In a robot's shoulder, a worm servo drives the hollow arm shaft through a pair of spur gears. A plate must hold the servo at the right distance from that shaft.

Datum: the shaft's axis, and the plane of the pillar ends; Z toward the servo.
- Four ground pillars, 8.01 outside, end at z = 0, at x ±24, y ±21.5. Their ends have 0.3 mm broken edges. M4 screws pass through them.
- The gears need their axes 37.5 mm apart; the servo's axis is at y = −37.5.
- The servo's face is at z = 2. It has a 23.98 mm pilot reaching 2 mm below, and M4 threads at x = ±14, y = −25.5 and −67.5.
- The shaft and its nut end at z = −2.5; the pinion's 20 mm hub ends at z = −0.5. Leads leave the shaft's 14 mm bore.
- Frame plates stand at x = ±30.
- Worst load: 25 N m at the arm shaft, 1,000 N on the teeth.
- 200 a year.

What matters here is the gear distance, so the pilot bore and the four pillar seats are bored in one set-up. The rest is an outline, which I laser-cut from 4 mm 6061-T6 and tumble.

The plate fills z = −2 to 2, between the shaft's nut and the servo. The pillars enter 2 mm deep in 8.03 mm seats, so their play is 0.02 mm. The M4 screws have 4.5 mm holes and only clamp. The 24 mm bore goes right through: the servo's pilot sits in it from above, and the pinion's hub stands in it from below.

The teeth push with 1,000 N and turn the plate with 25 N m. That is 250 and 194 N per pillar; with the teeth's separating force the worst one takes about 450 N. On 8 × 1.3 mm of seat, between its lead-in and the pillar's broken edge, that is 43 MPa, far below the alloy's yield.

A 20 mm hole over the shaft lets the leads out. The plate is 59 mm wide, to fit between the frame plates, and tapers toward the servo's end.

CAD program (FreeCAD, mm):

```python
"""Worm plate. The axes run as in the brief, but the pillar ends lie at z = 74.5 here, not at 0."""

from math import sin, tan
import FreeCAD as App
import Part
from FreeCAD import Vector

PILLAR_FREE = 8.03
PITCH_MODULE, GEAR_TEETH, PINION_TEETH = 1.25, 40, 20
WORM_PILOT = 24
PITCH_CENTRES = PITCH_MODULE * (GEAR_TEETH + PINION_TEETH) / 2
PITCH_POSTS = ((-24, 24), (-21.5, 21.5))
PITCH_PLATE = (72.5, 76.5)
WORM_BOLTS = ((-14, 14), (-30, 12))
PILLAR_HEADS = {"pitch": 2}
Y = Vector(0, 1, 0)
Z = Vector(0, 0, 1)
CLEAR = {4: 4.5}


def grid(xs, ys, z):
    return [Vector(x, y, z) for x in xs for y in ys]


def holes(points, out, d, depth):
    return [Part.makeCylinder(d / 2, depth, q, -out) for q in points]


def outline(corners, z):
    """A polygon through (x, y, corner radius)."""
    points, arcs = [Vector(x, y, z) for x, y, _ in corners], []
    for a, p, b, (_, _, r) in zip(points[-1:] + points, points, points[1:] + points[:1], corners):
        u, v = (a - p).normalize(), (b - p).normalize()
        half = u.getAngle(v) / 2
        arcs.append((p + u * (r / tan(half)), p + (u + v).normalize() * (r * (1 / sin(half) - 1)), p + v * (r / tan(half))))
    edges = []
    for a, b in zip(arcs, arcs[1:] + arcs[:1]):
        edges += [Part.Arc(*a).toShape(), Part.LineSegment(a[-1], b[0]).toShape()]
    return Part.Face(Part.Wire(edges))


def symmetric(half, z):
    return outline([*half, *[(-x, y, r) for x, y, r in half[::-1]]], z)


def seat(d, z0, z1, at, edge=0.4):
    """Bores along Z from their floor at z0, with a lead-in at z1."""
    bores = []
    for q in at:
        lead_in = Part.makeCone(d / 2 + edge, d / 2, edge, Vector(q.x, q.y, z1))
        bore = Part.makeCylinder(d / 2, z0 - z1 - edge, Vector(q.x, q.y, z1 + edge))
        bores.append(bore.fuse(lead_in))
    return bores


bottom, top = PITCH_PLATE
plate = symmetric([(21, -75, 6), (29.5, -25, 6), (29.5, 29, 6)], bottom).extrude(Z * (top - bottom))
plate = plate.cut(Part.makeCylinder(20 / 2, top - bottom, Z * bottom))
plate = plate.cut(seat(WORM_PILOT, top, bottom, at=[Y * -PITCH_CENTRES]))
plate = plate.cut(seat(PILLAR_FREE, bottom + PILLAR_HEADS["pitch"], bottom, at=grid(*PITCH_POSTS, 0)))
plate = plate.cut(holes(grid(*PITCH_POSTS, top) + [q - Y * PITCH_CENTRES for q in grid(*WORM_BOLTS, top)], Z, CLEAR[4], 4))

result = plate.removeSplitter()
Part.show(result)
```
